A steering servo's electronics sit at the bottom of its case, and this part closes them in. It must seal against splashes and draw heat from the power transistors.

Datum: the output axis at the lid's outer face, z upward, in mm.
- Case: 20 x 40 with R1.7 corners, y -30 to 10. A gasket fills z 5.1 to 5.5. Inside it a round-ended spigot, 18.6 wide with centres at y 0 and -20, comes down to z 2.5.
- M2 x 8 cap screws from below, at x ±8.1, y 8.1 and -28.1; no head may stand out.
- Board: round-ended, 17.2 wide, lower face at z 2.6. Its edge must not drop.
- Six transistors, 0.8 tall, hang under it in a row at y -10.4. A soft pad, 15.8 x 3 x 1, lies between them and the lid and wants 0.1 of squeeze.
- Yearly need: 1,500.

The transistors' heat calls for metal, so the lid is milled from 6061 and anodised, in one set-up from each side.

Its floor follows from the stack: the board's face at 2.6, less 0.8 of transistor and 0.9 of squeezed pad, leaves the floor at z 0.9. Round this pocket runs a ledge at z 2.5. It lies 0.1 mm under the board's edge, so it keeps the board from dropping, yet a thick board can't hold the lid open.

The case's spigot lands on the same ledge. Metal thus meets metal, and the gasket's squeeze does not depend on how hard the screws are turned. The rebate leaves the spigot 0.03 mm of play a side.

Recesses 2 mm deep bring the screw heads level with the outer face. The outer edge has a 1.5 mm bevel.

The part in FreeCAD (millimetres):

```python
"""Lid."""

import FreeCAD as App
import Part
from FreeCAD import Vector

WIDTH = 20
LENGTH = 40
CORNER_R = 1.7
CENTRE_Y = -10  # the case's middle, from the output axis
SEAM = 0.4
CASE_LOW = 5.5
LID_TOP = CASE_LOW - SEAM
LIP_R = 9.3
LIP_LOW = 2.5
LIP_PLAY = 0.03
SCREW_INSET = 1.9
RECESS_D = 4.3
LID_RECESS = 2
M2_CLEAR = 2.2
CORNERS = [(i * (WIDTH / 2 - SCREW_INSET), CENTRE_Y + j * (LENGTH / 2 - SCREW_INSET)) for j in (-1, 1) for i in (-1, 1)]
LID_BEVEL, LID_FLOOR, LID_LEDGE_R = 1.5, 0.9, 8.1


def obround(radius, z, near=2 * CENTRE_Y, far=0):
    """Two half circles on the case's centre line, and the band between them."""
    a, b = Vector(radius, near, z), Vector(radius, far, z)
    c, d = Vector(-radius, far, z), Vector(-radius, near, z)
    return Part.Face(Part.Wire([
        Part.LineSegment(a, b).toShape(),
        Part.Arc(b, Vector(0, far + radius, z), c).toShape(),
        Part.LineSegment(c, d).toShape(),
        Part.Arc(d, Vector(0, near - radius, z), a).toShape(),
    ]))


def case_block(height):
    block = Part.makeBox(WIDTH, LENGTH, height, Vector(-WIDTH / 2, CENTRE_Y - LENGTH / 2, 0))
    uprights = [e for e in block.Edges if e.BoundBox.ZLength > height / 2]
    return block.makeFillet(CORNER_R, uprights)


lid = case_block(LID_TOP)
lid = lid.makeChamfer(LID_BEVEL, [e for e in lid.Edges if e.BoundBox.ZMax < 0.01])
for radius, floor in ((LIP_R + LIP_PLAY, LIP_LOW), (LID_LEDGE_R, LID_FLOOR)):
    lid = lid.cut(obround(radius, floor).extrude(Vector(0, 0, LID_TOP)))
for x, y in CORNERS:
    lid = lid.cut(Part.makeCylinder(RECESS_D / 2, LID_RECESS, Vector(x, y, 0)))
    lid = lid.cut(Part.makeCylinder(M2_CLEAR / 2, LID_TOP, Vector(x, y, 0)))

result = lid.removeSplitter()
Part.show(result)
```
